Each screen arm of a printing press is hinged between two brackets on a round turntable. Design the bracket; eight go into each press, so 16,000 are made a year. The datum is the point on the turntable's top straight below the hinge axis, in the plane where the bracket faces the arm.

- Hinge axis: 27 mm up, an M8 bolt with a 16 mm washer on the outer side. The bolt clamps the bracket against a steel sleeve 12 mm across.
- A plastic bush flange 34 mm across turns against the bracket's inner face and needs flat support all over.
- The turntable has two tapped M6 holes, 14 mm outwards from the datum plane and 19 mm to either side. Its edge is a 280 mm circle whose centre lies 99 mm inwards along the arm and 30.5 mm across, on the arm's side.
- Load: 460 N along the arm, towards the turntable's centre.
- Hands and shirts pass close by.

At 16,000 a year this is a stamped angle: one blank, one bend, 2.5 mm S355, then powder coated.

The upright stands in the plane of the pull, where it is stiffest. It is 54 mm wide and 45 mm high with a fully rounded top. That covers the 34 mm flange, whose upper edge is at 44 mm, and leaves no corner to catch a sleeve. The bend ends 5 mm up, well below the flange.

The pull tips the bracket with 460 × 27 = 12.4 Nm. The foot turns about its inner edge, 46 mm from the farther screw, which takes about 270 N; an M6 carries that easily.

The foot reaches 21.5 mm outwards. That is enough for the screw heads, and its corners stay on the turntable. The holes are 8.2 mm for the hinge bolt and 6.6 mm for the screws, all clear of the bend.

The part in FreeCAD (millimetres):

```python
"""Lug."""

import math

import FreeCAD as App
import Part
from FreeCAD import Vector

CLEAR_M6 = 6.6
PIVOT_H = 27
PIVOT_HOLE = 8.2
LUG_W = 54
LUG_H = 45
LUG_FOOT = 21.5
LUG_T = 2.5
LUG_SCREW = 19
LUG_SCREW_OUT = 14
CORNER = 3


def angle_section(a, b, t):
    """An L of sheet, its outer corner at the origin, bent to a radius of one thickness."""
    inner = 2 * t - t * math.sqrt(0.5)
    outer = 2 * t - 2 * t * math.sqrt(0.5)
    foot = Part.makePolygon(
        [Vector(0, 2 * t, 0), Vector(0, a, 0), Vector(0, a, t), Vector(0, 2 * t, t)]
    )
    inner_bend = Part.Arc(
        Vector(0, 2 * t, t), Vector(0, inner, inner), Vector(0, t, 2 * t)
    ).toShape()
    upright = Part.makePolygon(
        [Vector(0, t, 2 * t), Vector(0, t, b), Vector(0, 0, b), Vector(0, 0, 2 * t)]
    )
    outer_bend = Part.Arc(
        Vector(0, 0, 2 * t), Vector(0, outer, outer), Vector(0, 2 * t, 0)
    ).toShape()
    return Part.Face(Part.Wire(foot.Edges + [inner_bend] + upright.Edges + [outer_bend]))


# front outline, straight sides under a full round top
r = LUG_W / 2
sides = Part.makePolygon(
    [
        Vector(-r, 0, LUG_H - r),
        Vector(-r, 0, -LUG_H),
        Vector(r, 0, -LUG_H),
        Vector(r, 0, LUG_H - r),
    ]
)
top = Part.Arc(
    Vector(r, 0, LUG_H - r), Vector(0, 0, LUG_H), Vector(-r, 0, LUG_H - r)
).toShape()
outline = Part.Face(Part.Wire(sides.Edges + [top])).extrude(Vector(0, LUG_FOOT, 0))
outline = outline.cut(
    Part.makeCylinder(PIVOT_HOLE / 2, LUG_FOOT, Vector(0, 0, PIVOT_H), Vector(0, 1, 0))
)

# the sheet is oversize in width and height, the outline trims it
sheet = angle_section(LUG_FOOT, 2 * LUG_H, LUG_T)
sheet.translate(Vector(-LUG_W, 0, 0))
lug = sheet.extrude(Vector(2 * LUG_W, 0, 0)).common(outline).removeSplitter()

# upright edges at the end of the foot
corners = [
    e
    for e in lug.Edges
    if len(e.Vertexes) == 2
    and all(abs(v.Y - LUG_FOOT) < 1e-4 for v in e.Vertexes)
    and abs(e.Vertexes[0].X - e.Vertexes[1].X) < 1e-4
]
lug = lug.makeFillet(CORNER, corners)

screw_holes = [
    Part.makeCylinder(CLEAR_M6 / 2, LUG_H, Vector(x, LUG_SCREW_OUT, 0))
    for x in (-LUG_SCREW, LUG_SCREW)
]

result = lug.cut(screw_holes)
Part.show(result)
```
